A tie rod steers each wheel of a test rover. It runs well above the knuckle that it turns, and this part bridges the height.

- Below: a knuckle ear with a hole 20 mm across and 22 deep, and a 9 mm passage for an M8 screw through the 8 mm floor under it.
- Above: the tie rod's ball joint. The ball is 12 mm wide with an 8 mm bore, and its lower face lies 75 mm above the ear. The eye round it is 24 mm across and 9 thick, and must be free to tilt.
- Load: 1.02 kN sideways at the ball's middle, reversing.
- Dry, dusty surroundings.
- Four a year.

The rod pulls 81 mm above the ear, so the foot takes 1020 × 81 = 83 N m. A screw alone would work loose under that as it reverses. A spigot, 19.97 mm across and 21 long, takes force and moment in the ear's hole, and the M8 from below only draws the post down on its shoulder.

At the shoulder the spigot is drilled for that screw. Its section modulus there is about 770 mm³, which gives 108 MPa. 7075-T6 weighs little and yields only near 500 MPa, but under reversing load it lasts only up to about 160 MPa, and that when smooth. The corner at the shoulder is drawn sharp and can double the stress, to about 216 MPa, so a post of 7075 could crack there in time and leave its wheel unsteered. The post is therefore of 42CrMo4, bought as bar that is already quenched and tempered: this bears about 450 MPa reversing, twice what the corner sees. Each post weighs 0.33 kg, some 0.2 kg more than one of 7075.

Above the ear the post is 26 mm thick, for stiffness and a broad shoulder. Its last 10 mm taper to 13 mm at the top: the ball still has a full seat, but the eye can tilt without touching. Both ends are tapped M8, 19 mm deep. It is a plain lathe job from bar.

The model, in CadQuery:

```python
"""Steering post, of 42CrMo4, quenched and tempered. Its spigot in the knuckle's ear takes the tie rod's force and moment; the screw from below only draws it down."""

import cadquery as cq

SLIP = 0.03  # play of a pilot, off the shaft
LEAD = 0.5  # lead-in chamfer
SPINE = 150
HALF = SPINE / 2
ARM_T = 28
EAR_Z = (12, 42)
POST_SPIGOT, POST_SPIGOT_L = 20, 21
CRANK_Z = HALF + ARM_T + 4
CRANK_T = 10
BALL_W = 12
ROD_Z = CRANK_Z + CRANK_T + BALL_W / 2
PITCH = {3: 0.5, 4: 0.7, 5: 0.8, 6: 1, 8: 1.25, 10: 1.5}


def tapped(part, face, d, depth):
    """Blind threads, drilled three pitches deeper."""
    return (
        part.faces(face).workplane().hole(d, depth)
        .faces(face).workplane().hole(round(d - PITCH[d], 1), depth + 3 * PITCH[d])
    )


top, spigot = ROD_Z - BALL_W / 2 - EAR_Z[1], (POST_SPIGOT - SLIP) / 2
part = (
    cq.Workplane("XZ")
    .polyline([(0, -POST_SPIGOT_L), (spigot - LEAD, -POST_SPIGOT_L), (spigot, LEAD - POST_SPIGOT_L), (spigot, 0), (13, 0), (13, top - 10),
               (6.5, top), (0, top)])
    .close()
    .revolve(360, (0, 0, 0), (0, 1, 0))
)
for face in (">Z", "<Z"):
    part = tapped(part, face, 8, 19)

result = part
```
